- Function: clamp a fibre cable's aramid yarn and jacket to a metal anchor, with one squeeze of a tool.
- Datum: the anchor's shoulder, where the ring starts; distances run along the cable.
- From 0 to 9 lies a knurled spigot, 6.0 in diameter, with the yarn spread over it.
- From 9 to 18 the anchor continues as a 4.4 tail. The cable's jacket, 6.0 outside and 4.4 inside, is pushed over it.
- The ring must first slide along the jacket, and afterwards pass under a heat-shrink sleeve that also covers the anchor's 9.0 collar. It should not stand above that collar.
- It carries 100 N of cable pull, and 30 N sideways at its middle.
- Indoors, −20 to +70 °C. Two per cable, 40,000 a year.

A crimp needs metal that flows and stays put, so the ring is 3003-H14 aluminium, sawn from stock tube of 7.938 outside and 0.7 wall. Its bore of 6.54 slides over the 6.0 jacket with 0.27 a side.

At 17 long it covers the whole spigot and 8 mm of the jacket. It is crimped to two sizes. Over the spigot the bore closes to 6.0, pressing the yarn into the knurl. After a 1 mm taper it closes to 5.6 on the jacket, thinning the jacket's 0.8 wall to 0.6 against the tail.

The crimped outside is 7.5, then about 7.2, so the ring stays below the 9.0 collar and the heat-shrink steps down toward the cable. The tube's section is about 16 mm², so 100 N gives 6 MPa. The grip on the yarn is to be proved by pull tests.

The model, in CadQuery:

```python
"""Crimp ring. Crimped on the knurled spigot, and tighter on the jacket behind it; the yarn under it is left off."""

from math import sqrt
import cadquery as cq

CABLE_D = 6
RING_L = 17
SPIGOT_L = 9
TUBE_D, TUBE_WALL = 7.938, 0.7  # the crimp ring before crimping
JACKET_GRIP = 5.6  # the ring's bore where it squeezes the jacket onto the anchor's tail
RING_D, RING_TAIL = (sqrt(bore**2 + 4 * TUBE_WALL * (TUBE_D - TUBE_WALL)) for bore in (CABLE_D, JACKET_GRIP))


def turned(profile):
    """A profile of (radius, y) revolved about y."""
    return cq.Workplane("XY").polyline(profile).close().revolve(360, (0, 0, 0), (0, 1, 0))


step = SPIGOT_L + 1

result = turned([(RING_D / 2, 0), (RING_D / 2, SPIGOT_L), (RING_TAIL / 2, step), (RING_TAIL / 2, RING_L),
                 (JACKET_GRIP / 2, RING_L), (JACKET_GRIP / 2, step), (CABLE_D / 2, SPIGOT_L), (CABLE_D / 2, 0)])
```
